- Long edge member of a lift table's deck, 1,300 x 600 mm overall.
- Datum: the deck's hinge end.
- Cross members close the frame at both ends. They are 38.1 mm wide, 19.05 mm high and cut at 45 degrees for the corners.
- Ribs of the same section meet its inner side, centred at 85, 520 and 780 mm.
- A 3.04 mm steel sheet lies on top and is joined to it. The frame must be level with its neighbours above and below.
- Load: a crate's edge, 500 N anywhere along the length.
- The deck is lifted at every stroke and carried in a van, so weight counts.
- Rain must not collect inside.
- 300 a year.

Height and corners follow the rest of the frame, which leaves the wall to choose. The longest stretch without a rib runs from 780 mm to the far cross member, 501 mm between centres. With 500 N in its middle and no help from the sheet, the moment is 500 x 501 / 4 = 63 N m. Tube of 38.1 x 19.05 mm laid flat, with a 1.6 mm wall, has a section modulus of about 1,050 mm³ and sees 60 MPa. S235 carries that easily, and a thicker wall would only add weight.

The member is sawn from stock, 1,300 mm along its outer side and 1,224 mm along its inner side, with a 45 degree mitre at each end. Welded to the cross members, the mitres close the tube against rain and leave no open ends at the deck's corners. There are no holes. It is powder coated with the finished deck.

The model, in CadQuery:

```python
"""Deck side, along x about its middle, with its short inner side at +y.

The deck's hinge end, from which the ribs are measured, is 650 mm from the origin: at -x on one side of the deck, at +x on the other.
"""

import cadquery as cq

DECK_TUBE = (38.1, 19.05, 1.6, 2.5)  # 40 x 20 in inch stock
LENGTH = 1300
section = DECK_TUBE
length = LENGTH
mitred = True

w, h, wall, r = section
bore = (
    cq.Workplane("XY")
    .box(length, w - 2 * wall, h - 2 * wall)
    .edges("|X")
    .fillet(r - wall)
)
bar = cq.Workplane("XY").box(length, w, h).edges("|X").fillet(r).cut(bore)
if mitred:
    mitre = (
        cq.Workplane("XY")
        .polyline([
            (-length / 2 - 1, -w / 2 - 1),
            (length / 2 + 1, -w / 2 - 1),
            (length / 2 - w - 1, w / 2 + 1),
            (-length / 2 + w + 1, w / 2 + 1),
        ])
        .close()
        .extrude(h, both=True)
    )
    bar = bar.intersect(mitre)

result = bar
```
